The lifting axis of our gantry needs a target that trips its three fixed inductive switches.

It mounts on the side face of the moving top plate. Sizes are from the ball screw's axis (x) and the plate's underside (z). The plate is 12 mm thick, with M4 threads at x = 3 and 20, z = 6. The switches, 12 mm in diameter, look at that side from x = -17, with their faces 5 mm off it; they want a 2 mm gap. At either end of travel, when the buffer just touches, the limit switch is centred at z = 12. It must have switched 13 mm earlier, whichever way the axis moves, and stay on while the buffer gives another 8 mm. Top speed is 0.25 m/s. One per machine, 100 a year.

The height follows from the braking way. A target reaching 13 mm above and below z = 12 meets the switch's centre exactly 13 mm before the buffer touches, in both directions. That makes it 26 mm high, from z = -1 to 25. When the buffer has given its 8 mm, the switch has passed 21 mm of the 26 and is still on.

The sheet is 3 mm thick, which turns the 5 mm to the switch faces into the 2 mm gap they want, without spacers. S355 suits inductive switches, and zinc keeps it from rusting.

Along x it runs from -25 to 29, 54 mm in all. That covers the 12 mm switch face at -17 with 2 mm to spare, and leaves room for the two M4 screws. Their 4.5 mm holes lie 6 mm below the middle, because the flag stands up above the plate. It is a flat laser blank with 2 mm corners.

CAD program (FreeCAD, mm):

```python
"""Z flag, drawn flat. x is the brief's; y runs downward from the flag's middle, the brief's z = 12; z runs outward from the plate's side face."""

import FreeCAD as App
import Part
from FreeCAD import Vector

M4_CLEAR = 4.5
Z_FLOOR = 29
Z_TOP_PLATE = 468
Z_MOUNT = 480
TAB_T = 3
FLAG_FROM = -25
FLAG_W = 26
FLAG_SCREWS = (3, 20)
STRIP_R = 2
FLAG_Z, FLAG_SCREW_Z = Z_MOUNT, (Z_TOP_PLATE + Z_MOUNT) / 2

xs = (FLAG_FROM, Z_FLOOR)
width = FLAG_W
thickness = TAB_T

sheet = Part.makeBox(xs[1] - xs[0], width, thickness, Vector(xs[0], -width / 2, 0))
corners = [e for e in sheet.Edges if e.BoundBox.ZLength > thickness / 2]
sheet = sheet.makeFillet(STRIP_R, corners)

holes = [
    Part.makeCylinder(M4_CLEAR / 2, thickness + 2, Vector(x, FLAG_Z - FLAG_SCREW_Z, -1))
    for x in FLAG_SCREWS
]

result = sheet.cut(holes)
Part.show(result)
```
